Six cable lanes, y 64 to 96, climb from a moving carriage to the axes above it. Design the support that travels with the carriage and holds them. x and y start at the carriage's middle, z at the bed.

- Fixing: the carriage's side is the plane y 50. It offers M6 slot nuts at z 126, anywhere up to x 120, and one M6 thread at x 66, z 150.
- Lower energy chain: its end hangs under a level face at z 116.5, on M3 studs at x 165, y 80 ± 14.
- Upper chain: its end sits on an upright face at x 107.5 that looks towards +x, on M3 studs at y 86 ± 6.5, z 398.
- Three earth terminals, M5, near z 300 to 330. The support is part of the earth path.

The load is under 2 kg, shaken at every start and stop. 120 a year.

Three faces are wanted: one against the carriage, one level and one upright. A single sheet, laser-cut and bent twice, gives all three without a weld.

The upright web rises to z 415. The side flange is bent along most of its height, so web and flange form an angle that resists shaking both ways. The flange is broad at the bottom for its three M6 screws and tapers towards the top, where the moment is small.

The foot's bend and the flange's bend would meet in one corner. The flange's bend starts at z 127, 4.5 mm above the end of the foot's, and a sloping relief frees the lobe below it.

S355 at 3 mm gives the M5 earth threads almost four turns. Zinc keeps the surface conductive. Four holes in the web take cable ties, and the M3 studs clinch into drilled holes.

The part in CadQuery (millimetres):

```python
"""Cable mast. x from the middle of the X carriage."""

import math
import cadquery as cq

CLEARANCE = {4: 4.5, 6: 6.6}

BASE_W = 100
TABLE_TOP = 143
TABLE_SLOT_Z = 126  # T-slot for M6 nuts: height
FOOT_T = 14
COLUMN_BACK = 6
PLATE_TOP = 65
TRAY_T, SHEET_T, SHEET_CORNER = 1.5, 3, 4  # tray; mast and hanger; radius of their free corners. Each is bent to a radius of its thickness.
EARTH_LANE = 96
CHAIN_R = 48
CHAIN_H = 19
CHAIN_BOLT = 17
CHAIN_BOLT_IN = 6

HANGER_OUT = 70.5
MAST_Y, MAST_FOOT_X, MAST_TOP, MAST_FLANGE, MAST_LOBE, MAST_BOLTS = (57, 104), 172, 415, (25, 118, 150, 85), (86, 95, 127), (35, 70)
MAST_FACE, MAST_FLOOR = COLUMN_BACK - PLATE_TOP + HANGER_OUT + 2 * CHAIN_R - SHEET_T, TRAY_T + 2 * CHAIN_R + CHAIN_H
X_CHAIN = (40, 80)  # inside width, y; along x; it lies in the tray, and its upper run ends under the mast's foot
X_CHAIN_END = 148
Z_CHAIN = (25, 86)  # downward; it stands between the mast and the hanger
MAST_TIES = ((65, 98), (240, 365))  # holes for two ties round the cables
MAST_EARTHS = [(EARTH_LANE, 300), (72, 315), (EARTH_LANE, 330)]  # from the socket, to the column, to the arm


def chain_bolts(chain):
    """Where the studs of a chain's end bracket are, along y."""
    inside, y = chain
    return y - inside / 2 + CHAIN_BOLT_IN, y + inside / 2 - CHAIN_BOLT_IN


t, side = SHEET_T / 2, BASE_W / 2
(wide, foot, knee, narrow), (heel, relief, bend) = MAST_FLANGE, MAST_LOBE
back = MAST_FACE + SHEET_T
inner, outer = SHEET_T, 2 * SHEET_T  # radii of the bends

# foot and upright
mast = (
    cq.Workplane("XZ", origin=(0, MAST_Y[0], 0))
    .moveTo(MAST_FOOT_X, MAST_FLOOR)
    .lineTo(MAST_FACE + outer, MAST_FLOOR)
    .tangentArcPoint((MAST_FACE, MAST_FLOOR + outer), relative=False)
    .lineTo(MAST_FACE, MAST_TOP)
    .lineTo(back, MAST_TOP)
    .lineTo(back, MAST_FLOOR + outer)
    .tangentArcPoint((back + inner, MAST_FLOOR + SHEET_T), relative=False)
    .lineTo(MAST_FOOT_X, MAST_FLOOR + SHEET_T)
    .close()
    .extrude(-(MAST_Y[1] - MAST_Y[0]))
)

# flange, bent from the upright
flange = (
    cq.Workplane("XY", origin=(0, 0, bend))
    .moveTo(wide, side)
    .lineTo(back - outer, side)
    .tangentArcPoint((back, side + outer), relative=False)
    .lineTo(back, MAST_Y[0])
    .lineTo(MAST_FACE, MAST_Y[0])
    .lineTo(MAST_FACE, side + outer)
    .tangentArcPoint((MAST_FACE - inner, side + SHEET_T), relative=False)
    .lineTo(wide, side + SHEET_T)
    .close()
    .extrude(MAST_TOP - bend)
)
lobe = (
    cq.Workplane("XZ", origin=(0, side, 0))
    .polyline([(wide, foot), (heel, foot), (relief, bend), (wide, bend)])
    .close()
    .extrude(-SHEET_T)
)
slope = (
    cq.Workplane("XZ", origin=(0, side, 0))
    .polyline([(wide, knee), (narrow, MAST_TOP), (wide, MAST_TOP)])
    .close()
    .extrude(-SHEET_T)
)
mast = mast.union(flange).union(lobe).cut(slope)

# free corners
corners = [
    (MAST_FOOT_X, MAST_Y[0], MAST_FLOOR + t),
    (MAST_FOOT_X, MAST_Y[1], MAST_FLOOR + t),
    (wide, side + t, foot),
    (narrow, side + t, MAST_TOP),
    (MAST_FACE + t, MAST_Y[1], MAST_TOP),
]
mast = (
    mast.edges()
    .filter(lambda e: any(math.dist(e.Center().toTuple(), c) < 0.01 for c in corners))
    .fillet(SHEET_CORNER)
)

# screws to the table and its foot
screws = (
    cq.Workplane("XZ", origin=(0, side + SHEET_T, 0))
    .pushPoints([(x, TABLE_SLOT_Z) for x in MAST_BOLTS] + [(66, TABLE_TOP + FOOT_T / 2)])
    .circle(CLEARANCE[6] / 2)
    .extrude(SHEET_T)
)

# Drilled for the self-clinching M3 studs of the chains' end brackets.
x_studs = (
    cq.Workplane("XY", origin=(0, 0, MAST_FLOOR))
    .pushPoints([(X_CHAIN_END + CHAIN_BOLT, y) for y in chain_bolts(X_CHAIN)])
    .circle(3 / 2)
    .extrude(SHEET_T)
)
upright = cq.Workplane("YZ", origin=(MAST_FACE, 0, 0))
z_studs = (
    upright.pushPoints([(y, MAST_TOP - CHAIN_BOLT) for y in chain_bolts(Z_CHAIN)])
    .circle(3 / 2)
    .extrude(SHEET_T)
)

ties = (
    upright.pushPoints([(y, z) for y in MAST_TIES[0] for z in MAST_TIES[1]])
    .circle(CLEARANCE[4] / 2)
    .extrude(SHEET_T)
)
earth_taps = upright.pushPoints(MAST_EARTHS).circle(5 / 2).extrude(SHEET_T)

result = mast.cut(screws).cut(x_studs).cut(z_studs).cut(ties).cut(earth_taps)
```
